If a slide of a glue robot runs away, a fixed stop must catch the carriage's rubber buffer before a ball block leaves its rail. Heights are from the seat, lengths from the face that the buffer meets.
- Seat: a flat aluminium land 18 mm wide and at least 8 mm thick. Two M4 threads lie 7 mm behind the contact face, 8 mm apart across the travel.
- Buffer: 10 mm in diameter, centred on the land, its axis 20 mm up.
- Room: 16 mm back from the contact face; a cover lies 33 mm up.
- Worst impact: 7 kg at 0.5 m/s on a buffer of 280 N/mm, with the motor still pushing 120 N.
- The same part serves both ends of an axis.
- Four a machine, 1,200 a year.

The impact comes to 120 + √(120² + 0.5² × 7 × 280,000) = 830 N, and it acts 20 mm above the seat, so tipping matters most.

A plain milled block of 6061-T6 does the job: 14 mm along the travel, 16 mm across and 23 mm high. It leaves 1 mm of the land free on each side and 2 mm behind. At 23 mm it covers 8 of the buffer's 10 mm and stays well under the cover.

Two M4 screws run down through the whole block, side by side across the travel, so they share the pull equally. They stand 7 mm from the rear edge. Tipping loads them with 830 × 20 / 7 = 2,370 N, or 1,190 N each: 135 MPa on 8.8 mm².

The block is symmetrical, so it fits either end. It is tumbled and anodised.

The model, in FreeCAD:

```python
"""Stop block. Stands on a bed beyond the rail's end, and meets the carriage's buffer.

x runs along the travel, z up from the seat; the origin is the middle of the foot, 7 mm behind the contact face.
"""

import FreeCAD as App
import Part
from FreeCAD import Vector

BOTH = (-1, 1)
CLEAR = {3: 3.4, 4: 4.5, 5: 5.5, 6: 6.6, 8: 9}
STOP_BLOCK, STOP_SCREWS = (14, 16, 23), 8

length, width, height = STOP_BLOCK

stop = Part.makeBox(length, width, height, Vector(-length / 2, -width / 2, 0))
stop = stop.makeFillet(1, [e for e in stop.Edges if e.BoundBox.ZLength > height / 2])

holes = [Part.makeCylinder(CLEAR[4] / 2, height, Vector(0, s * STOP_SCREWS / 2, 0)) for s in BOTH]
stop = stop.cut(holes)

result = stop
Part.show(result)
```
